- Front plate of a gear pump that sits in an oil tank; it carries two shaft bearings and the shaft seal.
- Datum: drive shaft axis on the mounting block's face; x to the idler shaft (25.5), y up, z toward the gears.
- Block: 32 mm bore round the shaft, which must stay dry; 6 mm pressure port at (12.75, 23); M6 bolts at (−8.75, 23) and (34.25, −23).
- Pump body on the far side: M6 screws at (−8.75, −23) and (34.25, 23); 4 mm dowels at (1.75, −29) and (23.75, 29).
- Bushes 12 mm outside, 12 long; seal 10 x 22 x 7. A 3.5 mm hole right through the idler shaft drains its front bearing through the pump's cover to the tank.
- Hardened gears, 28.5 mm over the tips and 10 wide, run against the far face with 0.025 mm of end play.
- 90 bar, 1,400 rpm, mineral oil.
- Room: 58 mm round the shaft, less two 8 mm return tubes at (−28, 40) and (12.75, 40), and the safety valve's 5 mm drain in the block's face at (46.5, 23), which must stay open.
- 1,200 a year.

Hardened gears slide on this plate, so I mill it from cast iron bar, whose graphite helps it run, and lap that face. Seal seat, bush bores and spigot are cut in one set-up, so that they share an axis.

The 20 mm thickness holds the 12 mm bushes, with 8 mm in front. The seal sits partly in a 3 mm spigot that centres the pump in the block's bore. Behind it, an 18 mm room drains to the tank through a 3 mm hole, which keeps pump pressure off the seal. An O-ring groove round the spigot keeps tank oil out of the dry bore, and a second O-ring seals the pressure port.

At 90 bar each gear is pushed sideways with about 9 × 28.5 × 10 = 2.6 kN. Half of that on a 10 x 12 mm bush is 11 MPa.

On the gear side a groove for the body's seal runs round both gears and their ports. Two shallow pockets, 6 mm wide, release oil trapped between the teeth.

CAD program (CadQuery, mm):

```python
"""Pump flange."""

import math
import cadquery as cq

BOTH = (-1, 1)
M6 = (6, 1)
M6_HOLE = 6.6
POINT = 0.3  # length of a 118 degree drill's point, in diameters
LEAD = 0.4
COUPLING_BORE = 32
PRESSURE_UP = 23
MODULE = 1.5
TEETH = 17
CENTRES = MODULE * TEETH
MESH = CENTRES / 2
PUMP_L, PUMP_H, PUMP_CORNER, REGISTER_H, REGISTER_R = 69, 68, 24, 3, COUPLING_BORE / 2 - 0.02
PUMP_FLANGE_T = 20
BUSH_D = 12
BUSH_L = 12
DOWEL_D = 4
RELIEF_D = 6
RELIEF_DEPTH = 1
RELIEF_UP = 5.1
PUMP_BOLTS = [(MESH + s * 21.5, -s * 23) for s in BOTH]
PUMP_SCREWS = [(x, -y) for x, y in PUMP_BOLTS]
PUMP_DOWELS = [(MESH + s * 11, s * 29) for s in BOTH]
OUTLET = (MESH, PRESSURE_UP)
RING_SEAT = 12.4
RING_DEPTH = 1.35
GROOVE_R = 17.5
GROOVE_W = 2.5
SHAFTS = [(0, 0), (CENTRES, 0)]
RELIEFS = [(MESH, s * RELIEF_UP) for s in BOTH]  # they let out the oil that is trapped between two pairs of teeth

BOTTOM = cq.Workplane("XY")
TOP = cq.Workplane("XY", origin=(0, 0, PUMP_FLANGE_T))
REGISTER = cq.Workplane("YX", origin=(0, 0, -REGISTER_H))  # looks down, out of the register's end


def drill(d, depth):
    """A blind hole, down from the origin, that ends in the drill's point."""
    return (
        cq.Workplane("XZ")
        .polyline([(0, 0), (d / 2, 0), (d / 2, -depth), (0, -depth - POINT * d)])
        .close()
        .revolve(360, (0, 0, 0), (0, 1, 0))
    )


def pump_seal(grow):
    """Round both gear pockets and both throats, as deep as the groove."""
    wide, narrow = 17.3, 6.5
    angle = math.atan2(PRESSURE_UP, MESH) + math.acos((wide - narrow) / math.hypot(*OUTLET))
    wide, narrow = wide + grow, narrow + grow
    px, py = wide * math.cos(angle), wide * math.sin(angle)
    tx, ty = MESH + narrow * math.cos(angle), PRESSURE_UP + narrow * math.sin(angle)
    top = PRESSURE_UP + narrow
    return (
        cq.Workplane("XY", origin=(0, 0, PUMP_FLANGE_T))
        .moveTo(px, py)
        .lineTo(tx, ty)
        .threePointArc((MESH, top), (CENTRES - tx, ty))
        .lineTo(CENTRES - px, py)
        .threePointArc((CENTRES + wide, 0), (CENTRES - px, -py))
        .lineTo(CENTRES - tx, -ty)
        .threePointArc((MESH, -top), (tx, -ty))
        .lineTo(px, -py)
        .threePointArc((-wide, 0), (px, py))
        .close()
        .extrude(-RING_DEPTH)
    )


# plate and register
part = (
    cq.Workplane("XY", origin=(MESH, 0, 0))
    .box(PUMP_L, PUMP_H, PUMP_FLANGE_T, centered=(True, True, False))
    .edges("|Z")
    .fillet(PUMP_CORNER)
)
register = cq.Workplane("XY").circle(REGISTER_R).extrude(-REGISTER_H).faces("<Z").chamfer(0.5)
part = part.union(register)

# body seal
part = part.cut(pump_seal(GROOVE_W / 2).cut(pump_seal(-GROOVE_W / 2)))

# for the 33.5 x 1.8 O-ring, in the face at z = 0
ring_groove = (
    cq.Workplane("XY")
    .circle(GROOVE_R + GROOVE_W / 2)
    .circle(GROOVE_R - GROOVE_W / 2)
    .extrude(RING_DEPTH)
)
part = part.cut(ring_groove)

# seat of the shaft seal, leak oil room
part = part.copyWorkplane(REGISTER).cskHole(22, 22 + 2 * LEAD, 90, depth=7)
part = part.copyWorkplane(REGISTER).hole(18, REGISTER_H + PUMP_FLANGE_T - BUSH_L)

# bush seats
part = part.copyWorkplane(TOP).pushPoints(SHAFTS).cskHole(BUSH_D, BUSH_D + 2 * LEAD, 90)

# outlet and its O-ring seat
part = part.copyWorkplane(BOTTOM).pushPoints([OUTLET]).circle(RING_SEAT / 2).cutBlind(RING_DEPTH)
part = part.copyWorkplane(TOP).pushPoints([OUTLET]).hole(6)

# pump bolts
part = part.copyWorkplane(TOP).pushPoints(PUMP_BOLTS).hole(M6_HOLE)

# pump screws
thread_d, pitch = M6
for x, y in PUMP_SCREWS:
    part = part.cut(drill(thread_d - pitch, 13.5 + 2.5 * pitch).translate((x, y, PUMP_FLANGE_T)))
part = part.copyWorkplane(TOP).pushPoints(PUMP_SCREWS).hole(thread_d, 13.5)

# dowels
for x, y in PUMP_DOWELS:
    part = part.cut(drill(DOWEL_D - 0.2, 6 + 1).translate((x, y, PUMP_FLANGE_T)))
part = part.copyWorkplane(TOP).pushPoints(PUMP_DOWELS).hole(DOWEL_D, 6)

# reliefs
part = part.copyWorkplane(TOP).pushPoints(RELIEFS).hole(RELIEF_D, RELIEF_DEPTH)

# leak oil to the tank
leak_hole = cq.Workplane("XZ", origin=(0, -PUMP_H / 2, 6)).circle(3 / 2).extrude(-(PUMP_H / 2 - 8))
part = part.cut(leak_hole)

result = part
```
